Two parallel steel box beams, each 150 wide and 300 high with outer corners of 24 mm radius, end in one plane at the rear of a router's base. From the middle of that plane their outer faces are at y ±690. This part ties the ends together and carries two servo motors of 10 kg that hang inside the base. Their axes are at y ±441, 50 below the middle. Each has a 110 pilot and four M8 screws on a 145 circle, at 45 degrees. Belts pull them outward along y with up to 1 kN, and need 6 mm of adjustment. Six 20 mm cover posts stand on the outside at y 0 and ±600, 120 below and 90 above the middle. Sixty are made a year.

One plate does both jobs: it braces the beams against racking and holds both motors in one plane, so the belts run true. It is S235, 12 mm thick, laser cut and welded on.

I make it 1,372 x 292. Along the straight edges that is 4 mm inside the beams' outline, which leaves a ledge for the fillet weld. The four corners are rounded to 20 mm radius, which keeps the 4 mm all the way round them. Left square, they would stand 4.3 mm out past the beams' rounded corners, with no ledge to weld on.

The belts run along y, so the motor openings are slots in that direction. The pilot slot is 110.4 wide and 116 long. Its flats hold the motor's height while it slides 6 mm. The screw slots are 9 x 15, so an M8 screw has 7 mm and never stops the pilot short. All the slots are cut in the same laser pass as the outline, which keeps pilot and screws in step.

The model, in CadQuery:

```python
"""Rear plate."""

import math
import cadquery as cq

NEAR, FAR = SIDES = (-1, 1)


def bolt_circle(d, angles):
    return [(d / 2 * math.cos(math.radians(a)), d / 2 * math.sin(math.radians(a))) for a in angles]


CLEAR = {3: 3.2, 4: 4.5, 5: 5.5, 6: 6.6, 8: 9, 10: 11, 12: 13.5, 24: 26}
TOE_Z = 100
CROSS_H = 350
SIDE_Y = 690
SIDE_H = 300
SIDE_Z = TOE_Z + CROSS_H + SIDE_H / 2
END_T = 12
SCREW_HEIGHT = 58
X_SCREW_Z = 550
SERVO_PILOT = 110
SERVO_CIRCLE = 145
SERVO_ANGLES = (45, 135, 225, 315)
BELT_TAKE_UP = 6
BELT_CENTRES = 307


def servo_mount(middle):
    """Pilot and screw slots for a 130 flange, along which the belt is tightened."""
    return (
        cq.Workplane("YZ")
        .center(*middle)
        .slot2D(SERVO_PILOT + BELT_TAKE_UP, SERVO_PILOT + 0.4)
        .pushPoints(bolt_circle(SERVO_CIRCLE, SERVO_ANGLES))
        .slot2D(CLEAR[8] + BELT_TAKE_UP, CLEAR[8])
        .extrude(END_T)
    )


piece = (
    cq.Workplane("YZ")
    .rect(2 * SIDE_Y - 8, SIDE_H - 8)  # 4 inside the beams' outline, round their corners too
    .extrude(END_T)
    .edges("|X")
    .fillet(20)
)
for side in SIDES:
    piece = piece.cut(servo_mount((side * (SIDE_Y + SCREW_HEIGHT - BELT_CENTRES), X_SCREW_Z - SIDE_Z)))

result = piece
```
